This part joins both legs of a 16 kg walking robot, which falls on purpose, to its torso. Datum: midway between the hip centres; x forward, y left, z up.
- Two drives enter from below. Each axis passes through y ±100, z 0 and leans 25° inward going up. Along it, the 92 mm case runs from 88 to 118 and a 66 mm cover on to 125. Six M4 threads lie on an 81 circle in the face at 118, the first 30° from forward, reached from inside. A plug of 14 × 14 × 5 mm enters the cover's flat side 20 from the axis, at 122 along it, 120° from forward towards the middle; it too goes in from inside. The leg's bracket turns from 80 down.
- At z 150 sit a 4 mm plate and the torso, 102 × 192: M4 screws at x −35 and 23, y ±79; a 6.3 mm locating hole at x −22, y −81, and a slot at y 81.
- Lead holes: 20 mm downward at x 33, y 0; 16 mm in the back at y ±62, z 138; 8 mm in the back at y 0, z 141.
- Air inlets: 28 mm in the back at y ±21, z 128.
- Front cover: M3 screws at y 0, z 121 and y ±42, z 130.
- Loads: 811 N up one leg, or inward on one hip at z 0 in a side fall; 33.5 Nm from each drive.
- Two a year, indoors.

Two canted cups, a hollow above them and holes on four sides would need a costly mould, and two a year never repay it. So it is printed in PA12 powder, lying on its back, with the layers running from hip to hip along the legs' pull.

Each cup is bored 92.6 mm, 0.3 a side over the case, and takes in its full length. That leaves 4.7 mm of wall in front and behind. The cup floor is 6 mm thick. Nylon creeps under a clamped screw, so the six floor holes are 8.2 mm, for bonded metal bushes with wide heads. At 33.5 Nm each bush pushes with 33.5 / (6 × 0.0405) = 138 N, under 3 MPa on the nylon. A side fall asks more: it acts 107 mm below the middle of the case's rear face and tilts the case with 811 × 0.107 = 87 Nm, so the outermost bush holds 2 × 87 / (6 × 0.0405) = 716 N. The floor between it and the cup's wall, 5.8 mm long and about 24 wide, then bends with 716 × 5.8 / (24 × 6² / 6) = 29 MPa, against some 48 that PA12 bears.

The top is open, so a driver reaches those screws. Two 6 mm pegs stand 8 mm high there: 4 through the plate and 4 into the torso. The other screws go into melted-in inserts.

The model, in FreeCAD:

```python
"""Pelvis. Two canted cups for the yaw actuators, which go in from below and are screwed from inside, through bushes."""

import math
import FreeCAD as App
import Part
from FreeCAD import Vector

X, Z = Vector(1, 0, 0), Vector(0, 0, 1)
SIDES = {"left": 1, "right": -1}
INSERT_LEN = {3: 6, 4: 8, 5: 6}
PEG_D = 6
PEG_LEN = 4
PLAY = 0.3  # a side, in printed seats
LEAD_IN = 0.6
BUSH_D, BUSH_HEAD, BOND = 8, 12, 0.1  # metal bushes that take a bolt's pull through nylon: body, head, and the epoxy round them
ACT_D = 92
ACT_LEN = 45
ACT_REAR = 38
ACT_COVER_D = 66
ACT_PCD = 81
SOCKET_X = 20
HIP_Y, HIP_CANT = 100, 25
YAW_FLANGE = 80
DRUM_R = 50
PLUG_WINDOW = 22
TORSO_D = 102
WAIST_Z = 150
PELVIS_ROWS = [(40, 111, 50), (92, 110, 50), (108, 105, 46), (128, 98, 32), (WAIST_Z, 96, 24)]
PELVIS_FACE, CUP_FLOOR = YAW_FLANGE + 2.5, 6
YAW_SOCKET_TURN = 120
PELVIS_PLATE_T = 4
WAIST_SCREWS = [(x, y) for x in (-35, 23) for y in (-79, 79)]
WAIST_PEGS = [(-22, y) for y in (-81, 81)]
CROTCH_X = 33
CROTCH_Z = 49
HIP_LEAD = (62, 138)
GROMMET_D = {"arm": 13, "hip": 16, "crotch": 20}  # each hole passes its lead's plugs
BELLY_SCREWS = [(0, 121), (42, 130), (-42, 130)]
BACK_X = -TORSO_D / 2
FAN_BORE = 28
FAN_AT = [(y, 128) for y in (-21, 21)]
FAN_LEAD = (0, 141)


def move(x, y, z):
    return App.Placement(Vector(x, y, z), App.Rotation())


def turn(axis, angle):
    return App.Placement(Vector(0, 0, 0), App.Rotation(axis, angle))


def put(shape, place):
    return shape.transformed(place.toMatrix())


def circle_of(d, count, start=0, z=0):
    return [move(0, 0, z) * turn(Z, start + 360 * k / count) * move(d / 2, 0, 0) for k in range(count)]


def on(place, spots):
    return [place * spot for spot in spots]


def raised(spots, height):
    return [spot * move(0, 0, height) for spot in spots]


def on_wall(x, points, way=1):
    """Places on an upright wall across the robot, looking forward (1) or back (-1)."""
    return [App.Placement(Vector(x, y, z), App.Rotation(Z, X * way)) for y, z in points]


def on_level(z, points):
    return [move(x, y, z) for x, y in points]


def posts(spots, d, depth):
    """Round posts that reach down from each place."""
    return [put(Part.makeCylinder(d / 2, depth, Vector(0, 0, -depth)), spot) for spot in spots]


def insert_holes(spots, size):
    return posts(spots, size + 1, INSERT_LEN[size] + 1.5)  # the insert's knurl, 0.6 larger, melts into the wall and is left out


def lead_in(place, d):
    return put(Part.makeCone(d / 2, d / 2 + LEAD_IN, LEAD_IN, Vector(0, 0, -LEAD_IN)), place)


def pegs(spots, length=PEG_LEN):
    shapes = []
    for spot in spots:
        peg = Part.makeCylinder(PEG_D / 2, length - 1)
        tip = Part.makeCone(PEG_D / 2, PEG_D / 2 - 1, 1, Vector(0, 0, length - 1))
        shapes.append(put(peg.fuse(tip), spot))
    return shapes


def above(place):
    """All the room above a place's xy plane."""
    return put(Part.makeBox(600, 600, 400, Vector(-300, -300, 0)), place)


CASE_REAR = [spot * turn(X, 180) for spot in circle_of(ACT_PCD, 6, 30, -ACT_REAR)]


def hip_place(side):
    """The hip's centre, with z up the canted yaw axis."""
    return move(0, side * HIP_Y, 0) * turn(X, side * HIP_CANT)


def yaw_drive(side):
    return hip_place(side) * move(0, 0, YAW_FLANGE) * turn(X, 180) * turn(Z, side * YAW_SOCKET_TURN)


def rounded_rectangle(length, width, r, z):
    x, y = length / 2, width / 2
    return Part.Wire([
        Part.makeLine(Vector(-x + r, -y, z), Vector(x - r, -y, z)),
        Part.makeCircle(r, Vector(x - r, -y + r, z), Z, 270, 360),
        Part.makeLine(Vector(x, -y + r, z), Vector(x, y - r, z)),
        Part.makeCircle(r, Vector(x - r, y - r, z), Z, 0, 90),
        Part.makeLine(Vector(x - r, y, z), Vector(-x + r, y, z)),
        Part.makeCircle(r, Vector(-x + r, y - r, z), Z, 90, 180),
        Part.makeLine(Vector(-x, y - r, z), Vector(-x, -y + r, z)),
        Part.makeCircle(r, Vector(-x + r, -y + r, z), Z, 180, 270),
    ])


def pelvis_body():
    sections = [rounded_rectangle(TORSO_D, 2 * half, corner, z) for z, half, corner in PELVIS_ROWS]
    return Part.makeLoft(sections, True, False, False, 8)


HIP_GROMMETS = on_wall(BACK_X, [(s * HIP_LEAD[0], HIP_LEAD[1]) for s in SIDES.values()], -1)
PELVIS_INNER = (TORSO_D - 10, 178, 19)
YAW_BUSHES = raised(CASE_REAR, CUP_FLOOR)

floor = YAW_FLANGE + ACT_REAR + CUP_FLOOR
slope = math.tan(math.radians(HIP_CANT))
valley = floor / math.cos(math.radians(HIP_CANT)) - HIP_Y * slope

part = pelvis_body()
for side in SIDES.values():
    part = part.common(above(hip_place(side) * move(0, 0, PELVIS_FACE + 1)))
part = part.common(above(move(0, 0, CROTCH_Z)))

collar = Part.makeCylinder(DRUM_R + 3, 10)
collar = collar.makeFillet(2.5, [e for e in collar.Edges if isinstance(e.Curve, Part.Circle)])
for side in SIDES.values():
    part = part.fuse(put(collar, hip_place(side) * move(0, 0, PELVIS_FACE)))
part = part.removeSplitter()

room = Part.Face(rounded_rectangle(*PELVIS_INNER, valley))
room = room.cut([Part.Face(Part.Wire(Part.makeCircle(7, Vector(x, y, valley)))) for x, y in WAIST_SCREWS + WAIST_PEGS])
room = room.cut([Part.makePlane(14, 16, Vector(x - 7, y * 1.1 - 8, valley)) for x, y in WAIST_SCREWS + WAIST_PEGS])
room = room.extrude(Vector(0, 0, WAIST_Z))
for side in SIDES.values():
    room = room.common(above(hip_place(side) * move(0, 0, floor)))
room = room.cut(posts(on_wall(TORSO_D / 2, BELLY_SCREWS), 9, 9))
part = part.cut(room)

for side in SIDES.values():
    drive = yaw_drive(side)
    part = part.cut(posts([drive], ACT_D + 2 * PLAY, ACT_REAR))
    part = part.cut(lead_in(drive * move(0, 0, YAW_FLANGE - PELVIS_FACE), ACT_D + 2 * PLAY))
    part = part.cut(posts([drive], ACT_COVER_D + 2 * PLAY, ACT_LEN + 2))
    # Holes for bonded bushes: each place is where a bush's head bears.
    bushes = on(drive, YAW_BUSHES)
    part = part.cut(posts(bushes, BUSH_D + 2 * BOND, CUP_FLOOR))
    part = part.cut(posts(raised(bushes, 20), BUSH_HEAD + 4 * BOND, 20))
    window = Part.makeBox(28, PLUG_WINDOW, CUP_FLOOR + 1, Vector(SOCKET_X, -PLUG_WINDOW / 2, -ACT_REAR - CUP_FLOOR - 1))
    part = part.cut(put(window, drive))

part = part.cut(posts(HIP_GROMMETS, GROMMET_D["hip"], 8))
part = part.cut(posts(on_level(valley + 20, [(CROTCH_X, 0)]), GROMMET_D["crotch"], valley))
part = part.cut(posts(on_wall(BACK_X, FAN_AT, -1), FAN_BORE, 8))
part = part.cut(posts(on_wall(BACK_X, [FAN_LEAD], -1), 8, 8))
part = part.fuse(pegs(on_level(WAIST_Z, WAIST_PEGS), PELVIS_PLATE_T + PEG_LEN))
part = part.cut(insert_holes(on_level(WAIST_Z, WAIST_SCREWS), 4))
part = part.cut(insert_holes(on_wall(TORSO_D / 2, BELLY_SCREWS), 3))

result = part.removeSplitter()
Part.show(result)
```
